In a bench tester for battery cells, one part must hold the mains supply, close a window in the partition beside it and lift straight up with the supply for service. The supply measures 215 x 115 x 30 mm, weighs 0.72 kg and has four M4 threads in its base. Measured back from the front panel's top flange and up from the partition's foot, the window runs from 15 to 225 mm, starts 17.6 mm up and is open at the top. The supply's threads lie at 37.5 and 187.5 mm, 39.6 and 89.6 mm up. Two M3 screws come up through the foot at 30 and 200 mm, 10 mm from the partition's face; a third comes through the partition at 233 mm, 109.6 mm up. Another flange begins at 243 mm, and the cover lies 128.4 mm up. The maker builds 3,000 a year.

The supply must leave upward with its screws still in it, so I mount it on a flat plate that slides along the partition. The heads of the four M4 screws face the window and rise out through its open top.

The plate is 1.2 mm galvanised DX51D, turret punched and bent. The zinc is already on the sheet, so it needs no coating. At 238 x 126.6 mm it clears the flanges by 3 mm in front and 2 mm behind, and the cover by 1.8 mm. It laps the window by 12 mm in front and 16 mm behind.

Both flanges turn toward the supply, because the other face has to slide. The 16 mm foot takes the two screws from below. No nut can be held there under the supply, so these threads, like the third, are cut in drawn collars: 2.3 mm of thread is 4.6 turns, against 2.4 in plain sheet. The 12 mm top flange stiffens the edge by which the carrier is lifted.

CAD program (CadQuery, mm):

```python
"""Supply carrier. Takes the supply on the bench and stands on the partition's foot; its top flange is the grip.

Places count from the middle of the front panel's lower edge: x to the right, y to the rear, z up.
The brief's measures start at the rear edge of the panel's top flange, y = 25, and on top of the partition's foot, z = 2.4.
"""

import cadquery as cq

LEFT = (-1, 0, 0)
SHEET = 1.2  # chassis, cover, rear panel and inner walls
BEND = 1  # inside radius
SHEET_R = SHEET + BEND  # outside radii
FLANGE = 16  # screwed flanges
FLANGE_HOLE = 10  # from the outside of the bend
STIFFENER = 12  # plain flanges
COLLAR_H = {3: 1.1, 4: 1.3}  # drawn and tapped collars, by thread
CLEAR = {3: 3.4, 4: 4.5}
PANEL_FLANGE = 25
PARTITION_X = -151  # its face away from the supply
INNER_H = 129
CARRIER_X = PARTITION_X - SHEET  # the supply's carrier laps the window
CARRIER_Y = (PANEL_FLANGE + 3, 266)  # it lifts straight out, behind the panel's top flange
CARRIER_SCREW_Y, CARRIER_LAP_SCREW = (55, 225), (258, 112)
SUPPLY_Y, SUPPLY_Z = 137.5, 67
SUPPLY_HOLES = [(x, y) for x in (-75, 75) for y in (-25, 25)]


def tapped_collars(body, plane, points, thread):
    """Holes drawn through the sheet along the plane's normal, from points on its other face, and tapped."""
    height = SHEET + COLLAR_H[thread]
    collars = cq.Workplane(plane).pushPoints(points).circle((thread + SHEET) / 2).extrude(height)
    holes = cq.Workplane(plane).pushPoints(points).circle(thread / 2).extrude(height)
    return body.union(collars).cut(holes)


CARRIER_SCREWS = [(CARRIER_X - FLANGE_HOLE, y) for y in CARRIER_SCREW_Y]
SUPPLY_SCREWS = [(SUPPLY_Y + x, SUPPLY_Z + y) for x, y in SUPPLY_HOLES]

length = CARRIER_Y[1] - CARRIER_Y[0]
bottom = 2 * SHEET

# the folded sheet: web, foot flange and top flange
carrier = (
    cq.Workplane("XZ", origin=(0, CARRIER_Y[0], 0))
    .polyline(
        [
            (CARRIER_X - FLANGE, bottom),
            (CARRIER_X, bottom),
            (CARRIER_X, INNER_H),
            (CARRIER_X - STIFFENER, INNER_H),
            (CARRIER_X - STIFFENER, INNER_H - SHEET),
            (CARRIER_X - SHEET, INNER_H - SHEET),
            (CARRIER_X - SHEET, bottom + SHEET),
            (CARRIER_X - FLANGE, bottom + SHEET),
        ]
    )
    .close()
    .extrude(-length)
)
carrier = (
    carrier.edges("|Y")
    .filter(lambda e: abs(e.Center().x - (CARRIER_X - SHEET)) < 0.01)
    .fillet(BEND)
)
carrier = carrier.edges("|Y and >X").fillet(SHEET_R)

# the supply's screws
carrier = carrier.cut(
    cq.Workplane("YZ", origin=(CARRIER_X, 0, 0))
    .pushPoints(SUPPLY_SCREWS)
    .circle(CLEAR[4] / 2)
    .extrude(-SHEET)
)

foot = cq.Plane(origin=(0, 0, bottom), xDir=(1, 0, 0), normal=(0, 0, 1))
lap = cq.Plane(origin=(CARRIER_X, *CARRIER_LAP_SCREW), xDir=(0, 1, 0), normal=LEFT)
carrier = tapped_collars(carrier, foot, CARRIER_SCREWS, 3)
carrier = tapped_collars(carrier, lap, [(0, 0)], 3)

result = carrier
```
